The sensor board of a robot joint lies open in its flange. Give it a lid that also holds it down. Heights run from the flange's front face, z = 0, and nothing of the lid or its screws may stand above that.

The recess is 93.5 mm across, with twelve pockets every 30 degrees from 0, each 17 mm wide and reaching 110 mm. The board's front is at z = -4. It has ears in the pockets at 0, 90, 180 and 270 degrees, over M2 threads on a 100 mm circle.

Two connectors, at 30 and 90 degrees, stick out through the lid. Each covers radius 30.1 to 36 mm and is 11 mm wide. Flat cables at 60 and 240 degrees rise to about z = -1.8 and run out into their pockets. In the middle, a 56.5 mm hub ends at z = -5.5, below the board's front, and a turning shaft, 38 mm across, stands out of it up to z = 1.

Expect knocks from tools and the push of plugs. Quantity: 2,000 a year.

One sheet does both jobs: a flat lid at z = -0.3, with four tabs that step down 2.9 mm and press on the board's ears. The M2 screws pass through tab and ear together, and their heads stay below the flange's face.

At 2,000 a year a press tool is hard to justify, so the blank is cut by laser from 0.8 mm stainless 304, and the tabs are formed over a mandrel. The quarter-hard sheet resists dents. Slots 0.8 mm wide beside each tab end past the bend, so it doesn't tear.

Eight lobes, 16 mm wide and reaching 109 mm, close the other pockets with 0.5 mm to spare all round, and cover the flat cables. The lid's underside, at z = -1.1, clears those by about 0.7 mm.

The middle hole is 57.5 mm. Two notches, 12.4 mm wide, run out from it to radius 37 mm and leave 0.7 mm beside each connector.

CAD program (build123d, mm):

```python
"""Cover. The flange's front face, z = 0 in the brief, is at z = 54.5 here; z points the same way."""

from math import sqrt
from build123d import *

FLANGE_FACE = 54.5
FRONT_BOLTS = 12
LEDGE = 48.9
SHEET, BEND_R = 0.8, 0.8
COVER_FRONT = FLANGE_FACE - 0.3
COVER_HOLE, COVER_ROOT_D, COVER_D, LOBE_WIDTH = 57.5, 92.5, 109, 16
LOBE_R, NOTCH_R = 2, 2.8
TABS, TAB_WALL, TAB_END, TAB_R = 4, 46.8, 54, 2
RELIEF_WIDTH, RELIEF_FROM = 0.8, 44.5  # deep enough to clear the bend
COVER_CIRCLE = 100
COVER_SCREW_HOLE = 2.4
WINDOW_WIDTH, WINDOW_END, WINDOW_R = 12.4, 37, 0.4
BOARD_T = 1.6
BOARD_FRONT = LEDGE + BOARD_T
CONNECTOR_ANGLES = (30, 90)


def spaced(count, first=0):
    return [first + 360 * k / count for k in range(count)]


POCKET_ANGLES = spaced(FRONT_BOLTS)
TAB_ANGLES = spaced(TABS)


def half_section(corners):
    """The sketch of a half section, in the XZ plane."""
    with BuildSketch() as sketch:
        with BuildLine():
            Polyline([c[:2] for c in corners], close=True)
        make_face()
        for r, z, kind, size in (c for c in corners if len(c) == 4):
            corner = sketch.vertices().sort_by_distance((r, z, 0))[0]
            chamfer(corner, size) if kind == "C" else fillet(corner, size)
    return Plane.XZ * sketch.sketch


def corners_at(sketch, d):
    """The corners of a sketch that lie on a circle, less the circle's own seam."""
    return sketch.vertices().filter_by(lambda v: abs(sqrt(v.X**2 + v.Y**2) - d / 2) < 1e-3 and abs(v.Y) > 1e-3)


def lobed(root_d, tip_d, width, angles, tip_r, root_r):
    """A disc with parallel-sided lobes."""
    with BuildSketch() as sketch:
        with Locations([Rot(0, 0, a) for a in angles]):
            Rectangle(tip_d, width, align=(Align.MIN, Align.CENTER))
        Circle(tip_d / 2, mode=Mode.INTERSECT)
        Circle(root_d / 2)
        fillet(corners_at(sketch, tip_d), tip_r)
        fillet(corners_at(sketch, root_d), root_r)
    return sketch.sketch


TAB_ROOT = TAB_WALL - SHEET - BEND_R  # where a tab's first bend begins


def cover_face():
    """The cover's flat front, up to the roots of its tabs."""
    outline = lobed(COVER_ROOT_D, COVER_D, LOBE_WIDTH, [a for a in POCKET_ANGLES if a not in TAB_ANGLES], LOBE_R, NOTCH_R)
    tabs = [Rot(0, 0, a) for a in TAB_ANGLES]
    with BuildSketch() as face:
        add(outline)
        with Locations([tab * Pos(TAB_ROOT, 0) for tab in tabs]):
            Rectangle(2 * SHEET, LOBE_WIDTH, align=(Align.MAX, Align.CENTER))
            Rectangle(2 * SHEET, LOBE_WIDTH, align=(Align.MIN, Align.CENTER), mode=Mode.SUBTRACT)
        with Locations([tab * Pos(RELIEF_FROM, side * (LOBE_WIDTH + RELIEF_WIDTH) / 2) for tab in tabs for side in (1, -1)]):
            SlotOverall(4 * RELIEF_WIDTH, RELIEF_WIDTH, align=(Align.MIN, Align.CENTER), mode=Mode.SUBTRACT)
        Circle(COVER_HOLE / 2, mode=Mode.SUBTRACT)
        with Locations([Rot(0, 0, a) * Pos(WINDOW_END, 0) for a in CONNECTOR_ANGLES]):
            RectangleRounded(WINDOW_WIDTH, WINDOW_WIDTH, WINDOW_R, align=(Align.MAX, Align.CENTER), mode=Mode.SUBTRACT)
    return face.sketch


under, foot, outer_r = COVER_FRONT - SHEET, BOARD_FRONT + SHEET, BEND_R + SHEET
step = half_section([(TAB_ROOT - SHEET, COVER_FRONT), (TAB_WALL, COVER_FRONT, "R", outer_r), (TAB_WALL, foot, "R", BEND_R), (TAB_END, foot),
                     (TAB_END, BOARD_FRONT), (TAB_WALL - SHEET, BOARD_FRONT, "R", outer_r), (TAB_WALL - SHEET, under, "R", BEND_R), (TAB_ROOT - SHEET, under)])
face = Pos(0, 0, under) * cover_face()
with BuildPart() as tab:
    extrude(step, LOBE_WIDTH / 2, both=True)
    fillet(tab.edges().filter_by(Axis.Z).group_by(Axis.X)[-1], TAB_R)
    with Locations((COVER_CIRCLE / 2, 0, foot)):
        Hole(COVER_SCREW_HOLE / 2)
with BuildPart() as cover:
    extrude(face, SHEET)
    with PolarLocations(0, TABS):
        add(tab.part)

result = cover.part
```
